A sensor mast, a 30 mm tube with its cable inside, passes down through the thin top of a robot's sheet-metal deck and needs a second hold below, or it would wobble in the sheet. From the deck's inner rear corner, the mast's axis is 44 mm from the side wall and 98 mm from the back wall, both 2 mm aluminium, and this lower hold lies 171 mm beneath the deck's top; a 50 N knock at the sensor, 331 mm above the top, is the worst load. One is needed per machine, 75 a year.

Two holds 171 mm apart turn the knock into a pair of side forces: 50 × 331 / 171 = 97 N at the lower one. That force lies in the plane of a level plate, where even thin sheet is stiff, so 2 mm 5052 is enough. The tube bears on the hole's edge with 97 / (30 × 2) = 1.6 MPa.

The shelf is laser cut flat and welded into the corner along two edges, 148 mm on the side wall and 114 mm on the back wall. These two walls at right angles take a push from any direction. The free side is cut back on a slant with a 15 mm round, leaving at least 21 mm of sheet round the hole.

The hole is 30.3 mm, which lets the mast slide in from above and leaves a gap for adhesive.

CAD program (build123d, mm):

```python
"""Mast shelf. The deck's inner rear corner is at x = 373, y = 108, with the side wall toward +x and the back wall toward +y; z = 0 is the shelf's underside."""

from collections import defaultdict, namedtuple
from build123d import *

HALF_W = 375
SKIN = 2
IN_W = HALF_W - SKIN
DECK_BACK = 110
MAST_AT = (329, 10)
MAST_D = 30
TUBE_BOND = 0.3
COUNTERBORE = {3: 6, 4: 8, 5: 10, 6: 11, 8: 13.5, 10: 18}
UP = Vector(0, 0, 1)
DOWN = Vector(0, 0, -1)
LOW = (Align.CENTER, Align.CENTER, Align.MIN)
Drilling = namedtuple("Drilling", "at along d depth m thread sunk cone through reamed fine", defaults=(0, 0, 0, 0, True, False, 0))


def plain(d, points, along, depth, through=True, reamed=False):
    return [Drilling(Vector(p), along, d, depth, through=through, reamed=reamed) for p in points]


def drill(holes):
    """Cuts the holes from the part that is being built, like ones as one pattern."""
    patterns = defaultdict(list)
    for h in holes:
        patterns[h._replace(at=None, along=None)].append(Plane(h.at - h.along * 0.5, z_dir=h.along))
    for h, planes in patterns.items():
        over = 1 if h.through else 0.5
        with Locations(*planes):
            if h.thread < h.depth:
                Cylinder(h.d / 2, h.depth + over, align=LOW, mode=Mode.SUBTRACT)
            if h.thread:
                Cylinder(h.m / 2, h.thread + over, align=LOW, mode=Mode.SUBTRACT)
            if h.sunk:
                Cylinder(COUNTERBORE[h.m] / 2, h.sunk + 0.5, align=LOW, mode=Mode.SUBTRACT)
            if h.cone:
                Cone(h.cone / 2 + 0.5, 1, h.cone / 2 - 0.5, align=LOW, mode=Mode.SUBTRACT)


def outline(points, plane=Plane.XY):
    """A closed outline. A third number breaks that corner: a chamfer of that size, or if negative a radius."""
    with BuildSketch(plane) as sketch:
        area = sum(a[0] * b[1] - a[1] * b[0] for a, b in zip(points, [*points[1:], points[0]]))
        Polygon(*[p[:2] for p in (points if area > 0 else points[::-1])], align=None)
        for u, v, size in [p for p in points if len(p) > 2]:
            corner = sketch.vertices().sort_by_distance((u, v, 0))[0]
            chamfer(corner, size) if size > 0 else fillet(corner, -size)
    return sketch.sketch


(x, y), back = MAST_AT, DECK_BACK - SKIN
with BuildPart() as shelf:
    extrude(outline([(IN_W, back), (x - 70, back), (x - MAST_D, y - MAST_D, -15), (IN_W, y - 50)]), SKIN, dir=UP)
    drill(plain(MAST_D + TUBE_BOND, [(x, y, SKIN)], DOWN, SKIN))

result = shelf.part
```
